A robot's upper arm is open on one side, where its cable harness runs from shoulder to elbow, and this cover closes it against a cleanroom. From the shoulder axis (0, 0), the arm's rim follows a 64 mm radius there and 56 mm about the elbow at (0, 310), with a straight back and a front hollowed by radii of 120 about (162, 105) and 60 about (102, 245). M4 threads for button-head screws wait at (0, −59), (54, 24), (36, 131), (36, 232), (51, 310), (0, 361), (−51, 310), (−52, 232), (−55, 123) and (−54, 24). A 1.5 mm gasket must end up 1 mm thick, the cover must be earthed through its joint, and cables stand up to 16 mm above the rim; the cover may rise 30 mm. It is wiped daily, and 400 are made a year.

The cover has to earth itself, stay flat on its gasket and wipe clean. A sand casting in A356 does this without a press die, which 400 a year would hardly repay. It is cast face down and painted.

The shell rises 21 mm over the rim and is 3.5 mm thick at the crown, which leaves about 1.5 mm above the cables. The crown is flat and its edge rolls over in an even curve, so a cloth meets no ledge.

Each screw stands on a round land, 7 mm across and 1 mm high. The rest of the rim is milled back by that millimetre. Metal meets metal at the lands, so they set the gasket's squeeze and carry the earth.

The screw heads sit in recesses 12 mm wide, which run out through the side and can be wiped from there. Under each head 8 mm of metal remains.

CAD program (CadQuery, mm):

```python
"""Near arm cover."""

import math
import cadquery as cq

UPPER_L = 310
Z = cq.Vector(0, 0, 1)
CLEAR = {2.5: 2.9, 3: 3.4, 4: 4.5, 5: 5.5, 6: 6.6, 8: 9}
DRAFT = math.tan(math.radians(1.5))
STOCK = 2  # left on a casting for machining
GASKET_GAP = 1
COVER_LAND = {3: 5.5, 4: 7}
COVER_STOCK = STOCK + GASKET_GAP
ARM_OUTLINE = [(0, 0, 64), (162, 105, -120), (102, 245, -60), (0, UPPER_L, 56)]
ARM_SCREWS = [(0, -59), (54, 24), (36, 131), (36, 232), (51, UPPER_L), (0, UPPER_L + 51), (-51, UPPER_L), (-52, 232), (-55, 123), (-54, 24)]
ARM_COVER = [(-COVER_STOCK, 0.15), (5, -0.4), (10, -1.8), (14, -5), (17.4, -11.5), (20, -20)]  # height, inset
COVER_WALL, ARM_NOTCH, ARM_NOTCH_FLOOR = 3.5, 12, 7
THREAD = 4


def hull(circles, grow=0.0, z=0.0):
    """The outline of tangents round a list of circles, grown outward."""
    rounds = [(cq.Vector(u, v, z), r + grow) for u, v, r in circles]
    normals = []
    for (a, ra), (b, rb) in zip(rounds, rounds[1:] + rounds[:1]):
        run = b - a
        angle = math.atan2(run.y, run.x) - math.acos((ra - rb) / run.Length)
        normals.append(cq.Vector(math.cos(angle), math.sin(angle), 0))
    edges = []
    for k, (centre, r) in enumerate(rounds):
        before, after = normals[k - 1], normals[k]
        following, next_r = rounds[(k + 1) % len(rounds)]
        edges.append(cq.Edge.makeTangentArc(centre + before * r, Z.cross(before), centre + after * r))
        edges.append(cq.Edge.makeLine(centre + after * r, following + after * next_r))
    return cq.Wire.assembleEdges(edges)


def outward(circles, spot):
    """The way from a point to the nearest edge of an outline."""
    point = cq.Vertex.makeVertex(*spot, 0)
    near = min(hull(circles).Edges(), key=lambda e: e.distance(point))
    if near.geomType() == "LINE":
        return near.tangentAt(0).cross(Z)
    way = cq.Vector(*spot, 0) - near.arcCenter()
    return way.normalized() * (1 if way.Length < near.radius() else -1)


def loft(rows):
    return cq.Workplane(obj=cq.Solid.makeLoft([hull(ARM_OUTLINE, g, h) for h, g in rows]))


height = ARM_COVER[-1][0]

# Its rim, once milled, lies on z = 0; the arm's rim, from which the brief measures heights, lies on z = -1.
cover = loft(ARM_COVER)

room = loft([(h - COVER_WALL * (h + COVER_STOCK) / (height + COVER_STOCK), g - COVER_WALL - 0.5) for h, g in ARM_COVER])
boss_r = ARM_NOTCH / 2 + 3
low = -2 * COVER_STOCK
for x, y in ARM_SCREWS:
    room = room.cut(
        cq.Workplane(
            obj=cq.Solid.makeCone(
                boss_r + 2 * DRAFT * low, boss_r + 2 * DRAFT * height, height - low, cq.Vector(x, y, low), Z
            )
        )
    )
cover = cover.cut(room)

# lands
cover = cover.cut(cq.Workplane("XY", origin=(0, 0, -GASKET_GAP)).rect(1000, 1000).extrude(-3 * STOCK))

# rim
lands = cq.Workplane("XY").pushPoints(ARM_SCREWS).circle(COVER_LAND[THREAD] / 2).extrude(-GASKET_GAP)
rim = cq.Workplane("XY").add(hull(ARM_OUTLINE, 2 * STOCK)).toPending().extrude(-GASKET_GAP, combine=False)
cover = cover.cut(rim.cut(lands))

# screw holes
cover = cover.cut(
    cq.Workplane("XY", origin=(0, 0, -GASKET_GAP))
    .pushPoints(ARM_SCREWS)
    .circle(CLEAR[THREAD] / 2)
    .extrude(GASKET_GAP + ARM_NOTCH_FLOOR + 1)
)

# screw recesses
for x, y in ARM_SCREWS:
    plane = cq.Plane(origin=(x, y, ARM_NOTCH_FLOOR), xDir=outward(ARM_OUTLINE, (x, y)), normal=(0, 0, 1))
    cover = cover.cut(
        cq.Workplane(plane).center(7 / 2, 0).slot2D(7 + ARM_NOTCH, ARM_NOTCH).extrude(height - ARM_NOTCH_FLOOR)
    )

result = cover
```
